We need a cover for the box that carries the trolley's distance-measuring wheel. It also holds the encoder.

Origin at the wheel's axle, x along the box. The open face runs from x −58 to 72 and is 52 mm wide, with 6 mm corners. Tapped M3 holes are at x −52 and 66, 20 mm to each side. A bearing of 22 mm outside diameter lies flush with the face; the cover keeps its outer ring in. The axle's 12 mm head turns and stands out 7 mm. The encoder, 28 mm across, sits over that head; its flat foot, 8 mm wide from x −24 to 28, is held by two M3 screws at x −20 and 24. Its lead goes into the box through a 4 mm moulded sleeve at x 18.

Loads are slight. It hangs outdoors, near hands that push the box down. 10 a year.

The cover is a flat plate to the box's outline, 130 x 52 mm, laser cut from 5052 sheet.

Its 18 mm centre hole does two jobs: it clears the 12 mm turning head by 3 mm all round, and it overlaps the bearing's 22 mm ring by 2 mm, which keeps the bearing in without touching the inner ring.

The sheet is 3 mm thick so that the encoder's M3 screws find six turns of thread in the plate itself, with no loose nuts behind it. Four 3.4 mm holes take the cover's own screws. The lead's hole is 4.2 mm, close round its sleeve and under the encoder, where rain does not fall on it.

The outer edge is rounded to 2 mm on the mill, since crews push this box by hand.

The model, in build123d:

```python
"""Counter lid."""

from typing import NamedTuple
from build123d import *

PITCH = {3: 0.5, 4: 0.7, 5: 0.8, 6: 1, 8: 1.25, 10: 1.5}
CLEAR = {3: 3.4, 4: 4.5, 5: 5.5, 6: 6.6, 10: 11}
BOX_X = (-58, 72)
BOX_W = 52
BOX_R = 6
BOX_LID_T = 3
BOX_LIP_D = 18
BOX_SCREWS = [(x, z) for x in (BOX_X[0] + 6, BOX_X[1] - 6) for z in (-20, 20)]
ENCODER_SCREWS = (-20, 24)
LID_EDGE = 2
OUTLET_X = 18
OUTLET_HOLE = 4.2
Z = Vector(0, 0, 1)
LOW = (Align.CENTER, Align.CENTER, Align.MIN)


class Drilled(NamedTuple):
    """A hole from "at" along "way". tap: depth of thread; sink: countersink diameter."""

    at: tuple
    way: Vector
    d: float
    depth: float
    tap: float = 0
    sink: float = 0
    reamed: bool = False


def toward(at, way):
    """The place of a round part at a point, with its axis along a direction."""
    return Location(Plane(origin=at, z_dir=way))


def drill(holes):
    for hole in holes:
        with Locations(toward(hole.at, hole.way)):
            if hole.tap:
                Cylinder(hole.d / 2, hole.tap, align=LOW, mode=Mode.SUBTRACT)
            Cylinder((hole.d - PITCH[hole.d] if hole.tap else hole.d) / 2, hole.depth, align=LOW, mode=Mode.SUBTRACT)
            if hole.sink:
                Cone(hole.sink / 2, hole.d / 2, (hole.sink - hole.d) / 2, align=LOW, mode=Mode.SUBTRACT)


def outline(corners):
    """A polygon from (u, v) or (u, v, corner radius)."""
    points = [c[:2] for c in corners]
    turning = sum(a[0] * b[1] - a[1] * b[0] for a, b in zip(points, points[1:] + points[:1]))
    with BuildSketch(mode=Mode.PRIVATE) as shape:
        Polygon(*(points if turning > 0 else points[::-1]), align=None)
        for corner in corners:
            if len(corner) > 2:
                fillet(shape.vertices().sort_by_distance((*corner[:2], 0))[0], corner[2])
    return shape.sketch


def oblong(u0, u1, v0, v1, r=0):
    return outline([(u, v, r) if r else (u, v) for u, v in ((u0, v0), (u1, v0), (u1, v1), (u0, v1))])


def box_outline():
    return oblong(*BOX_X, -BOX_W / 2, BOX_W / 2, BOX_R)


LID_HOLES = [Drilled((x, 0, 0), Z, 3, BOX_LID_T, tap=BOX_LID_T) for x in ENCODER_SCREWS]


def lid_blank():
    with BuildSketch() as blank:
        add(box_outline())
        Circle(BOX_LIP_D / 2, mode=Mode.SUBTRACT)
        with Locations(*BOX_SCREWS):
            Circle(CLEAR[3] / 2, mode=Mode.SUBTRACT)
        with Locations((OUTLET_X, 0)):
            Circle(OUTLET_HOLE / 2, mode=Mode.SUBTRACT)
    return blank.sketch


with BuildPart() as lid:
    extrude(lid_blank(), BOX_LID_T)
    fillet(lid.faces().sort_by(Axis.Z)[-1].outer_wire().edges(), LID_EDGE)
    drill(LID_HOLES)

result = lid.part
```
